Each jaw of a robot's claw swings on a shaft, which also carries the gear that closes it. Eight a year.

Heights are measured from the outer face of the claw's lower plate.

- Two plain bushes, bore 8.03 mm, at 3.5 to 9 and 99 to 104.5 mm.
- Jaw: plastic, 9.2 to 98.8 mm, bore 8.2. Spring pins of 3 mm hold it at 34 and 74 mm.
- Gear: bore 8 mm, 106 to 119 mm, teeth over the last 6. A 3 mm spring pin, parallel to the jaw's two, holds it at 109.5 mm.
- Covers leave free height from -3.5 to 128 mm.
- The shaft goes in endways, through jaw and bushes.
- Loads: up to 6.9 N m if one jaw jams, and 470 N sideways on the gear's teeth.
- Slow swinging through about 30°, dry.

Because the shaft goes in endways through everything, it has one diameter and no shoulder. It is 7.98 mm across, which leaves 0.05 mm in the bushes, and runs from 2 to 119 mm: 117 mm long, ending flush with the gear.

Three 3 mm cross holes in one plane take the spring pins. At the gear's pin 6.9 N m makes 865 N on each side of the shaft, about a quarter of what a heavy 3 mm pin bears there.

The gear overhangs the upper bush. At its pin hole, 6.5 mm from the middle of the teeth, 470 N gives 3.1 N m. The holed section has about 18 mm³ left, so it sees some 170 MPa. C45, which yields at 340 MPa or more, carries that; soft aluminium would not.

Bar is faced at both ends, drilled, and ground last for the bushes.

The model, in OpenSCAD:

```openscad
// Jaw shaft.

$fn = 96;

LEAD_IN = 0.5;
LINK_PLATE = 8;
PALM_Z = 100;
GEAR_FACE = 6;
GEAR_Z = 106;
GEAR_HUB_LONG = 7;
JAW_BUSH_BORE = 8;
JAW_PIN = 3;
JAW_PINS_Z = [-20, 20];
JAW_MID = (LINK_PLATE + PALM_Z) / 2;

GEAR_TOP = GEAR_Z + GEAR_HUB_LONG + GEAR_FACE;
GEAR_PIN_Z = GEAR_Z + GEAR_HUB_LONG / 2;

d = JAW_BUSH_BORE - 0.02;

module pin_hole(z) {
    translate([0, 0, z])
        rotate([0, 90, 0])
            cylinder(d = JAW_PIN, h = 2 * d, center = true);
}

difference() {
    rotate_extrude()
        polygon([
            [0, 2],
            [d / 2 - LEAD_IN, 2],
            [d / 2, 2 + LEAD_IN],
            [d / 2, GEAR_TOP - LEAD_IN],
            [d / 2 - LEAD_IN, GEAR_TOP],
            [0, GEAR_TOP]
        ]);

    for (z = JAW_PINS_Z)
        pin_hole(JAW_MID + z);
    pin_hole(GEAR_PIN_Z);
}
```
